A micro servo turns a latch hook on our drone's gripper, and the two need a link that forgives small errors of alignment. Everything lies on one axis; distances count from the hook's inner face towards the servo.

The hook is 4 mm thick and has a 7 mm square hole with 1.6 mm corner radii. A fixed 3 mm steel pin carries hook and link, and ends at 9.5 mm. It is loose endwise and must not wander out this way.

The servo's horn begins at 13 mm. Its arm is 15 mm long, 1.5 mm thick and 5.2 mm wide at the axis, narrowing by 0.14 mm per mm. Its hub is 7.2 mm across, and a screw head, 3.6 mm across and 1 mm high, stands out towards the hook. The servo must pull straight off.

Torque is 0.18 N m at stall, over 60 degrees. The pin takes up to 30 N crosswise. Eight a year.

One printed piece can run on the pin, drive the hook and take the horn, so the pin and not the servo's shaft bears the hook's side load. The shaft carries the torque and, at stall, the 12 N with which the horn's one arm pushes at its tip. PA12 runs well on steel, and eight a year rule out a mould.

At the hook it is a 6.8 mm square, 4 mm long, round a 3.3 mm bore. 0.18 N m twists that square with about 3 MPa. Beyond it an 11 mm boss leads to the horn. The bore is blind: it ends at 10.1 mm, 0.6 mm past the pin, and the 1.6 mm floor left there keeps the pin in. On the floor's other side a 4.4 mm pocket clears the horn's screw head.

The fork is 3 mm deep and open at its face and tip, so the horn slides straight out. It follows the arm's taper with 0.3 mm of play in width, which takes up small errors between the servo's axis and the pin.

The model, in FreeCAD:

```python
"""Latch coupler. Runs on the pin; its square drives the hook and its fork takes the servo's horn. z = 0 is the hook's inner face."""

import FreeCAD as App
import Part
from FreeCAD import Vector

PLAY, BOND = 0.2, 0.3  # of the square in the hook; of the bore on the pin and the fork on the horn
FRAME_Y, FRAME_T = 74, 2  # the plate that holds the servo: its inner face, counted like HOOK_Y from the gripper's middle, and its thickness
HOOK_Y = 50.5
HOOK_T = 4
HOOK_SQUARE = 7
PIN_D = 3
PIN_L = 120
FORK_H = 3
SERVO_ET = 2.5  # ear thickness
HORN_TOP = 15
HORN_L = 15
HORN_W = 5.2
HORN_TAPER = 0.14
SERVO_Y = FRAME_Y + FRAME_T + SERVO_ET


def horn_arm(length, play, z):
    return [Vector(-x, s * (HORN_W - HORN_TAPER * x + play) / 2, z) for x, s in ((0, 1), (length, 1), (length, -1), (0, -1))]


horn = SERVO_Y - HORN_TOP - HOOK_Y

side = HOOK_SQUARE - PLAY
square = Part.makeBox(side, side, HOOK_T, Vector(-side / 2, -side / 2, 0))
square = square.makeFillet(1.6, [e for e in square.Edges if e.BoundBox.ZLength > HOOK_T / 2])
barrel = Part.makeCylinder(11 / 2, horn + FORK_H - HOOK_T, Vector(0, 0, HOOK_T))

# The arm's inner end lies inside the barrel, its outer end is round
z = horn - 2.5
inner, outer = -5 / 2, 5 / 2 - HORN_L
sides = Part.makePolygon([Vector(outer, -4, z), Vector(inner, -4, z), Vector(inner, 4, z), Vector(outer, 4, z)])
end = Part.Arc(Vector(outer, 4, z), Vector(outer - 4, 0, z), Vector(outer, -4, z)).toShape()
arm = Part.Face(Part.Wire(sides.Edges + [end])).extrude(Vector(0, 0, 2.5 + FORK_H))

coupler = square.multiFuse([barrel, arm]).removeSplitter()

points = horn_arm(HORN_L + 3, BOND, horn)
fork = Part.Face(Part.makePolygon(points + points[:1])).extrude(Vector(0, 0, FORK_H))
fork = fork.fuse(Part.makeCylinder(3.8, FORK_H, Vector(0, 0, horn))).removeSplitter()
coupler = coupler.cut(fork)
coupler = coupler.cut(Part.makeCylinder(4.4 / 2, 1.3, Vector(0, 0, horn - 1.3)))
coupler = coupler.cut(Part.makeCylinder((PIN_D + BOND) / 2, PIN_L / 2 - HOOK_Y + 0.6))
coupler = coupler.removeSplitter()

rims = [e for e in coupler.Edges if e.BoundBox.ZMax < 0.01 and isinstance(e.Curve, Part.Circle)]
coupler = coupler.makeChamfer(0.3, [max(rims, key=lambda e: e.Length)])

result = coupler
Part.show(result)
```
